Each prong of a robot's forearm needs a carrier for a hypoid pinion and its spur pair; 300 a year. x runs along the forearm, y outward from its middle, z across.

- Pinion axis: y 71.5, z 24. It runs through a partition at x 781, with oil beyond and a dry bay before; a 30 × 2 O-ring seals there.
- On it, from the partition back: needle bearing 28 × 20, then two 35 × 10 thrust bearings round a 6 mm collar at x 734.5–740.5, with a 0.5 shim, preloaded by an M36 × 1 cap.
- Spur gears at x 701–709: 35 mm on the pinion, 25 mm on the motor axis, y 50, z 6.
- Motor plate on x 693: M4 screws, 4 mm dowels.
- Prong: from x 715 to the partition a seat at y 57 below z 4.5, recessed to 50.5 above; behind x 715 the bay is open to the forearm's middle; walls z ±45.5; lid at y 92.5, on a 0.5 mm gasket. It has four M6 threads, at x 744 and 760, z −5, and at x 732 and 772, z −26, and 8 mm dowels at x 730 and 774, z −5.

Peak thrust: 11.6 kN.

All the bores on the pinion's axis must line up, so they belong in one solid piece: 6061-T6, milled from a block and then stood on either end for boring. Aluminium keeps weight off the wrist.

A deeper flange at the rear houses the spur pair; ahead of it the block thins to pass over the prong's seat. Its belly dips to y 51 beneath the pinion only, which leaves 3 mm of metal on either side of the 35.1 mm thrust seat. The nose has a 1.6 mm recess for the O-ring.

The dowels take the thrust, not the screws: 5.8 kN each along x and, since the pinion's axis lies 29 mm to the side of them and they stand 44 mm apart, 7.6 kN across. Together that is 9.6 kN each: 191 MPa in shear, which calls for hardened dowels, and 41 MPa on the aluminium over 29.5 mm. Seven millimetres of M36 thread carry the cap at about 29 MPa in shear at peak.

The screw heads' seats lie 16 mm below the lid. The wall round the larger spur room is down to 2.25 mm, but it carries no bearing. Oil reaches that room through the bearings, and a rim of 2.25 mm is too narrow for a seal's groove. So the motor plate is set in flange sealant, on clean, dry faces, and the sealant cures before any oil goes in; bare metal on metal would let oil seep into the dry bay. Whoever takes the plate off has to clean both faces and seal them afresh.

The model, in build123d:

```python
"""Pinion block. The closed case of the spur pair and the hypoid pinion's bearings; its nose seals against the partition, and the bath's oil comes in there."""

import math
from typing import NamedTuple
from build123d import *

X, Y, Z, ORIGIN = Vector(1, 0, 0), Vector(0, 1, 0), Vector(0, 0, 1), Vector(0, 0, 0)
CUT = Mode.SUBTRACT


def seat(at, way, spin=0):
    """A place whose z points along way."""
    return Plane(at, x_dir=Y if abs(way.X) > 0.9 else X - way * way.X, z_dir=way).location * Rot(0, 0, spin)


def circle_of(at, way, pcd, count, start=0):
    return [(seat(at, way, start + 360 * k / count) * Pos(pcd / 2, 0)).position for k in range(count)]


def grid_of(xs, ys, zs):
    return [Vector(x, y, z) for x in xs for y in ys for z in zs]


class Bolts(NamedTuple):
    """A screw pattern: its points on the joint face, the way to the heads, thread, clamped length and screw length."""

    points: list
    way: Vector
    size: int
    grip: float
    length: int
    kind: str = "Screw"


PITCH = {3: 0.5, 4: 0.7, 5: 0.8, 6: 1, 8: 1.25, 10: 1.5, 12: 1.75, 16: 2, 20: 2.5}
CLEARANCE = {3: 3.4, 4: 4.5, 5: 5.5, 6: 6.6, 8: 9, 10: 11, 12: 13.5, 16: 18}
HEAD = {3: 5.5, 4: 7, 5: 8.5, 6: 10, 8: 13, 10: 16, 12: 18, 16: 24}  # ISO 4762
BEARINGS = {"30202": (15, 35, 11.75), "30203": (17, 40, 13.25), "32004": (20, 42, 15), "81104": (20, 35, 10), "NK2020": (20, 28, 20), "HK1512": (15, 21, 12),
            "32910": (50, 72, 15), "6910": (50, 72, 12), "6811": (55, 72, 9), "RA6008": (60, 76, 8)}
RING_PRESS = 0.03
O_RING_GAP = 1.6  # squeezes a cord of 2 by a fifth
PRONG_FLOOR = 50.5
PRONG_SEAT = 57
PRONG_OUT = 92
BAY_X = (510, 715)
BAY_Z = 45.5
PARTITION_X = 781
WRIST_MODULE = 1
WRIST_TEETH = (23, 33)
PINION_AT = Vector(0, 71.5, 24)
WRIST_MOTOR_AT = circle_of(PINION_AT + X * 684, X, WRIST_MODULE * sum(WRIST_TEETH), 1, 220)[0]
BLOCK_X, BLOCK_Y, BLOCK_Z, BLOCK_FLANGE_X, BLOCK_BELLY = (693, PARTITION_X), (18, PRONG_OUT), (-34, BAY_Z - 1), BAY_X[1] - 2, PRONG_FLOOR + 0.5
SPUR_FLOOR = 710
THRUST_SEAT_D = 35.1
THRUST_FLOOR = 751
CAP_THREAD = (36, 1)
CAP_TAP_DEPTH = 9.5
MOTOR_PLATE_BOLTS = Bolts([Vector(BLOCK_X[0], y, z) for y, z in ((86, -3), (46, 38.5), (40, -28), (86, -28))], -X, 4, 4.5, 12)
MOTOR_PLATE_DOWELS = [Vector(BLOCK_X[0], 35, 39), Vector(BLOCK_X[0], 63, -28)]
BLOCK_BOLTS = Bolts([*grid_of((744, 760), [PRONG_SEAT], [-5]), *grid_of((732, 772), [PRONG_SEAT], [-26])], Y, 6, 19.5, 30)
BLOCK_DOWELS = grid_of((730, 774), [PRONG_SEAT], [-5])


def level(axis, at):
    """The sketch plane across an axis: (y, z) across x, (x, z) across y, (x, y) across z."""
    return {"x": Plane.YZ.offset(at), "y": Plane.XZ.offset(-at), "z": Plane.XY.offset(at)}[axis]


def corners(u, v):
    return [(u[0], v[0]), (u[1], v[0]), (u[1], v[1]), (u[0], v[1])]


def outline(axis, at, points, radius=0):
    """A polygon with rounded corners; a third number on a point is that corner's own radius."""
    with BuildSketch(level(axis, at), mode=Mode.PRIVATE) as sketch:
        Polygon(*[p[:2] for p in points], align=None)
        for p in points:
            if r := p[2] if len(p) > 2 else radius:
                fillet(sketch.vertices().sort_by_distance((*p[:2], 0))[0], r)
    return sketch.sketch


def prism(axis, span, points, radius=0, mode=Mode.ADD):
    extrude(outline(axis, min(span), points, radius), abs(span[1] - span[0]), dir={"x": X, "y": Y, "z": Z}[axis], mode=mode)


def block(x, y, z, mode=Mode.ADD):
    with Locations(tuple(sum(span) / 2 for span in (x, y, z))):
        Box(*(abs(b - a) for a, b in (x, y, z)), mode=mode)


def turned(profile, points=(ORIGIN,), way=Z, mode=Mode.ADD):
    """Revolves a profile of (radius, height) about way, at each point."""
    with BuildPart(mode=Mode.PRIVATE) as shape:
        revolve(outline("y", 0, profile), Axis.Z)
    with Locations(*[seat(p, way) for p in points]):
        add(shape.part, mode=mode)


def rods(points, way, d, span, mode=Mode.ADD):
    turned(corners((0, d / 2), span), points, way, mode)


def holes(points, way, d, span):
    rods(points, way, d, span, CUT)


def bored(points, way, d, depth, lead=0.5):
    """A flat-bottomed seat with a lead-in, sunk into the face that looks along way."""
    turned([(0, -depth), (d / 2, -depth), (d / 2, -lead), (d / 2 + lead, 0), (0, 0)], points, way, CUT)


def dowelled(points, way, d, depth):
    """Reamed blind holes, with the drill's run-out beneath."""
    r = d / 2 - 0.1
    turned([(0, -depth - 0.52 - 0.6 * r), (r, -depth - 0.52), (r, -depth), (d / 2, -depth), (d / 2, 0), (0, 0)], points, way, CUT)


def tapped(bolts, through=0):
    """The threads of a pattern: through a wall, or blind with the core hole running on."""
    if through:
        return holes(bolts.points, bolts.way, bolts.size, (-through, 0))
    pitch, r = PITCH[bolts.size], bolts.size / 2
    depth, core = math.ceil(bolts.length - bolts.grip + 1.6 * pitch), round(bolts.size - pitch + 0.01, 1) / 2
    floor = -depth - 2 * pitch
    turned([(0, floor - 0.6 * core), (core, floor), (core, -depth), (r, -depth), (r, 0), (0, 0)], bolts.points, bolts.way, CUT)


def cleared(bolts, sunk=0):
    """The clearance holes of a pattern, counterbored for a length above the heads' seats."""
    holes(bolts.points, bolts.way, CLEARANCE[bolts.size], (0, bolts.grip))
    if sunk:
        holes(bolts.points, bolts.way, HEAD[bolts.size] + 1.5, (bolts.grip, bolts.grip + sunk))


(rear, nose), (_, needles, width) = BLOCK_X, BEARINGS["NK2020"]
belly, step = BLOCK_BELLY, PINION_AT.Z - 15
with BuildPart() as part:
    block((rear, BLOCK_FLANGE_X), BLOCK_Y, BLOCK_Z)
    block(BLOCK_X, (belly, PRONG_OUT), BLOCK_Z)
    prism("y", (belly, PRONG_SEAT), [(BLOCK_FLANGE_X, BLOCK_Z[0]), (nose, BLOCK_Z[0]), (nose, step), (BLOCK_FLANGE_X, step, 9.2)], mode=CUT)
    for at, teeth in zip((WRIST_MOTOR_AT, PINION_AT), WRIST_TEETH):
        holes([(0, at.Y, at.Z)], X, WRIST_MODULE * (teeth + 2) + 1.5, (rear, SPUR_FLOOR))
    holes([PINION_AT], X, CAP_THREAD[0], (SPUR_FLOOR, SPUR_FLOOR + CAP_TAP_DEPTH))
    holes([PINION_AT], X, THRUST_SEAT_D, (SPUR_FLOOR, THRUST_FLOOR))
    holes([PINION_AT], X, 35, (nose - O_RING_GAP, nose))
    bored([PINION_AT + X * (nose - O_RING_GAP)], X, needles - RING_PRESS, width)
    holes([PINION_AT], X, needles - 4, BLOCK_X)
    cleared(BLOCK_BOLTS, PRONG_OUT - PRONG_SEAT - BLOCK_BOLTS.grip)
    holes(BLOCK_DOWELS, Y, 8.02, (0, PRONG_OUT - PRONG_SEAT))
    tapped(MOTOR_PLATE_BOLTS)  # the plate is set in flange sealant, which keeps the spur room's oil out of the bay
    dowelled(MOTOR_PLATE_DOWELS, -X, 4, 6)

result = part.part
```
